Three motor leads leave a closed case at its split line, and the exit has to be sealed to IP54 from -10 to 80 °C.

Measured outward from the motor's axis, the exit is a notch 9 wide and 3.4 high from radius 45.5 to the rim at 49.25, half in each case piece. From 45.5 to 47 it widens to a cross slot 12.5 long with round ends. Inside 45.5 the gap narrows to 1.8, where the case clamps the leads, so the seal takes no pull from them. It must still stay put when they are bent about.

The leads lie side by side on the split line at a pitch of 2.4, each in a sleeve 2.1 across. The seal is pushed over them before the case is closed, and should not stand out past the rim. We need 1,000 a year.

It must be squeezed by the closing case and grip three sleeves, so it is moulded in silicone, which stays soft over the whole temperature range.

A flange 11 wide and 1.5 thick drops into the cross slot. It overlaps the 9 mm notch by 1 on each side, so it cannot come out, and the narrow gap behind stops it from going in.

Outside the flange is a sealing band, 9.5 x 3.9 and 1.3 long. The notch squeezes its height by 0.5, or 13%. The holes are 1.9 for sleeves of 2.1, which leaves 0.5 of rubber between them. The outer end is at radius 48.3, well inside the rim, but only until the case is closed. Rubber keeps its volume: the band's section is 28.3 mm² without its holes, and the notch less three sleeves leaves 20.2 mm². The band therefore grows from 1.3 to between 1.6 and 1.8 long, depending on how much the ends of the cross slot take up, and ends at 48.8 at most, still inside the rim. A band 1.9 long would fill the notch almost to the rim before the case is closed, but then grow to between 2.4 and 2.7 and stand 0.2 to 0.4 out past it.

The mould parts at the back of the flange, away from the band, so no flash crosses the sealing surface. The band is slightly larger than the flange in height and is stripped out of the cavity. Three core pins form the holes.

The model, in CadQuery:

```python
"""Lead grommet. Squeezed between the two case pieces, it seals round the leads and eases their bend; its flange keeps it from going in or out.

x = 0 is the back of the flange, at radius 45.5 from the motor's axis; +X points outward, and z = 0 is the split line.
"""

import cadquery as cq

LEAD_PITCH = 2.4
LEAD_YS = (-LEAD_PITCH, LEAD_PITCH, 0)  # phases A, B, C: black, red, white
NOTCH_W, NOTCH_H, NOTCH_R = 9, 3.4, 1
GROMMET_X, GROMMET_END_X, GROMMET_HOLE_D = 45.5, 48.3, 1.9  # squeezed, the band grows out to 48.8 at most; the rim is at 49.25
GROMMET_FLANGE_W, GROMMET_FLANGE_T = 11, 1.5  # its flange lies in a cross slot, with the narrow gap behind it
BAND_SQUEEZE = 0.25  # the grommet's sealing band is squeezed by 13 %

flange = (
    cq.Workplane("YZ")
    .rect(GROMMET_FLANGE_W, NOTCH_H)
    .extrude(GROMMET_FLANGE_T)
    .edges("|X")
    .fillet(NOTCH_R)
)
# the sealing band
band = (
    cq.Workplane("YZ")
    .workplane(offset=GROMMET_FLANGE_T)
    .rect(NOTCH_W + 2 * BAND_SQUEEZE, NOTCH_H + 2 * BAND_SQUEEZE)
    .extrude(GROMMET_END_X - GROMMET_X - GROMMET_FLANGE_T)
    .edges("|X")
    .fillet(2 * BAND_SQUEEZE)
)
holes = (
    cq.Workplane("YZ")
    .pushPoints([(y, 0) for y in LEAD_YS])
    .circle(GROMMET_HOLE_D / 2)
    .extrude(GROMMET_END_X - GROMMET_X)
)

result = flange.union(band).cut(holes)
```
